This is the fixed core of a drone's outrunner motor, which carries windings and bearings; six motors an aircraft make 1,200 a year. Heights count from the mounting plate's top. Four M3 screws come up through the plate on a 30 mm circle, and three phase leads through an 8 mm hole at radius 17. The stator has a 19 mm bore, is 12 mm high and starts at 9 mm; its coils hang down to 6.7 mm, between radius 13.6 and 22.7. The magnet ring turns outside radius 24.8, down to 7 mm. At full throttle the stator twists the base with 1.2 N m. Two bearings, 6 × 15 × 5 mm, take 46 N of upward thrust and an assumed rocking moment of 0.5 N m, in rain.

Bearings and stator must share one axis, so I turn the piece from 6061-T6 bar and anodise it against the rain.

The bearings go one at each end of a 22 mm height, pressed against shoulders left by a 13 mm bore. Their centres are then 17 mm apart, and 0.5 N m of rocking puts 29 N on each. Thrust pushes the lower one up against its shoulder, so no glue or clip in the base carries it.

Outside, the stator slides on an 18.96 mm seat and rests on the shoulder of a 23 mm neck at 9 mm. A sliding fit alone would let it spin, so it is glued to the seat: 1.2 N m is 127 N at that radius, or 0.18 MPa over the stator's 12 mm, and a retaining compound bears many times that. The neck stays inside the coils. Below, a flange 46 mm across and 5.5 mm thick leaves 1.2 mm under the coils and gives the M3 screws a full depth of thread.

There are four 8 mm lead holes, 90 degrees apart like the screws, so the base can go on in any of its four positions and still meet the leads.

CAD program (OpenSCAD, mm):

```openscad
// Motor base.

$fn = 96;

eps = 0.01;

// four M3 on a 30 circle
MOTOR_BOLT_R = 15;
LEAD_HOLE_R = 17;
LEAD_HOLE_D = 8;

BASE_D = 46;
BASE_T = 5.5;
BASE_NECK_D = 23;
BASE_H = 22;
BASE_BORE = 13;
BEARING_D = 15;
BEARING_W = 5;
STATOR_BORE = 19;
STATOR_Z = 9;

STATOR_SEAT_R = STATOR_BORE / 2 - 0.02;
BASE_OUTSIDE = [
    [STATOR_SEAT_R - 0.4, BASE_H],
    [STATOR_SEAT_R, BASE_H - 0.6],
    [STATOR_SEAT_R, STATOR_Z],
    [BASE_NECK_D / 2, STATOR_Z],
    [BASE_NECK_D / 2, BASE_T],
    [BASE_D / 2 - 0.5, BASE_T],
    [BASE_D / 2, BASE_T - 0.5],
    [BASE_D / 2, 0]
];
BEARING_SEAT_R = BEARING_D / 2 - 0.006;  // N7
// depth from either end
BASE_SEAT = [
    [BEARING_SEAT_R + 0.3, 0],
    [BEARING_SEAT_R, 0.3],
    [BEARING_SEAT_R, BEARING_W],
    [BASE_BORE / 2, BEARING_W]
];

// Four holes through the flange, evenly spaced on a circle.
module flange_holes(radius, d, start = 0) {
    for (a = [start:90:start + 270])
        rotate([0, 0, a])
            translate([radius, 0, -eps])
                cylinder(d = d, h = BASE_T + 2 * eps);
}

module base() {
    difference() {
        rotate_extrude()
            polygon(concat(
                BASE_OUTSIDE,
                BASE_SEAT,
                [for (i = [len(BASE_SEAT) - 1:-1:0]) [BASE_SEAT[i][0], BASE_H - BASE_SEAT[i][1]]]
            ));
        flange_holes(MOTOR_BOLT_R, 3, start = 45);  // M3
        flange_holes(LEAD_HOLE_R, LEAD_HOLE_D);
    }
}

base();
```
